- A drone's folding arm is locked by a sprung pin. This part is what the user pulls to free it, also with cold fingers.
- The pin's end has an M2.5 x 0.45 thread, 4 mm long, which starts 1 mm above the flat top of the hinge bracket.
- Pull, while the other hand keeps the arm's load off the pin: 2 N with the pin seated, 4.2 N when it is raised by its full 3.4 mm.
- A riveted pivot head, 8.6 mm across and 0.7 mm high, stands 12.3 mm from the pin's axis, on a boss 11 mm across and 1 mm high.
- It must not come off in flight vibration, and it lives outdoors.
- Four per aircraft, 12,000 a year.

Only 4.2 N have to be pulled, so grip matters more than strength. A 4 mm thread supports only a low knob, so the fingertips hook underneath instead of gripping its sides.

The rim is 12 mm across, which leaves 2 mm to the pivot head. Below it a waist of 6 mm diameter and 1.6 mm height gives a 3 mm overhang all round. With the 1 mm gap to the bracket, fingertips have 2.6 mm to get in before the pin moves. Toward the pivot, the riveted head stands in their way: it is 2 mm outside the rim, and its top lies only 0.9 mm lower than the rim's underside, so the fingertips go in from the other sides.

The knob is 4 mm high and tapped right through, so it uses the whole thread; threadlocker secures it. A 0.6 mm chamfer breaks the upper edge. The rim's lower edge, which the fingertips pull on, would bite into them as a sharp corner, so it has a 0.3 mm chamfer; that leaves 2.7 mm of the overhang flat to pull on. It is round throughout, so it is turned from 6061 bar, drilled, tapped and parted off in one setting, then anodised black against weather.

The part in CadQuery (millimetres):

```python
"""Lock knob. z runs up from its foot, which lies 1 mm above the bracket's flat top."""

import cadquery as cq

LOCK_STEM_D = 2.5
KNOB_D, KNOB_H, KNOB_CHAMFER = 12, 4, 0.6

KNOB_WAIST = (6, 1.6)  # the fingertips hook under the rim
KNOB_EDGE = 0.3  # chamfer on the rim's lower edge, which they pull on

r, (waist, high), bore = KNOB_D / 2, KNOB_WAIST, LOCK_STEM_D / 2

result = (
    cq.Workplane("XZ")
    .polyline([
        (bore, 0),
        (waist / 2, 0),
        (waist / 2, high),
        (r - KNOB_EDGE, high),
        (r, high + KNOB_EDGE),
        (r, KNOB_H - KNOB_CHAMFER),
        (r - KNOB_CHAMFER, KNOB_H),
        (bore, KNOB_H),
    ])
    .close()
    .revolve(360, (0, 0, 0), (0, 1, 0))
)
```
